Between the walls and the hinged lid of a portable easel box lies a flat frame round a 4 mm plywood deck. This part is the frame's side member, running the case's full 260 mm from front to back. Measured inward from the case's outer side face, the wall below is 21 mm thick, the deck's edge lies at 18.3 mm, and the lid member that closes on top is 30 mm wide. The deck's underside is level with the frame's, and a folded prop and its rail need 7 mm of depth above the deck. At each end a cross rail meets the member's inner edge and offers a tongue 12 mm long, 18 mm wide and 4 mm thick, level with the deck. The handle's 100 N may pull the wall outward. Two per box, 40,000 a year.

One constant section does every job, so the part is a length of pine moulding sawn to 260 mm, with no further machining.

It is 30 mm wide to match the lid member, and 11 mm high: 4 mm of deck plus the 7 mm that the prop needs. A rebate 12 mm wide and 4 mm high along the lower inner edge takes both the deck and the rails' tongues. They share one thickness, so a single cut serves both and the underside comes out level.

That leaves an 18 mm rim in direct contact with the wall. Glued over the wall's 237 mm it has about 4,270 mm², and 100 N along the joint is 0.02 MPa. The section is the same from end to end, so one piece turned round fits either side.

CAD program (FreeCAD, mm):

```python
"""Base stile."""

import FreeCAD as App
import Part
from FreeCAD import Vector

DEPTH = 260
BASE_T = 11
FRAME_W = 30                        # stiles and rails of the lid and the base frame
REBATE_W, DECK_T = 12, 4


def rebated(width, height, rebate_w, rebate_h):
    """Corners (y, z) of a moulded strip with a rebate along its lower +y edge."""
    y = width / 2
    return [(-y, 0), (y - rebate_w, 0), (y - rebate_w, rebate_h), (y, rebate_h), (y, height), (-y, height)]


BASE_SECTION = rebated(FRAME_W, BASE_T, REBATE_W, DECK_T)

points = [Vector(-DEPTH / 2, y, z) for y, z in BASE_SECTION]
profile = Part.Face(Part.makePolygon(points + points[:1]))
result = profile.extrude(Vector(DEPTH, 0, 0))
Part.show(result)
```
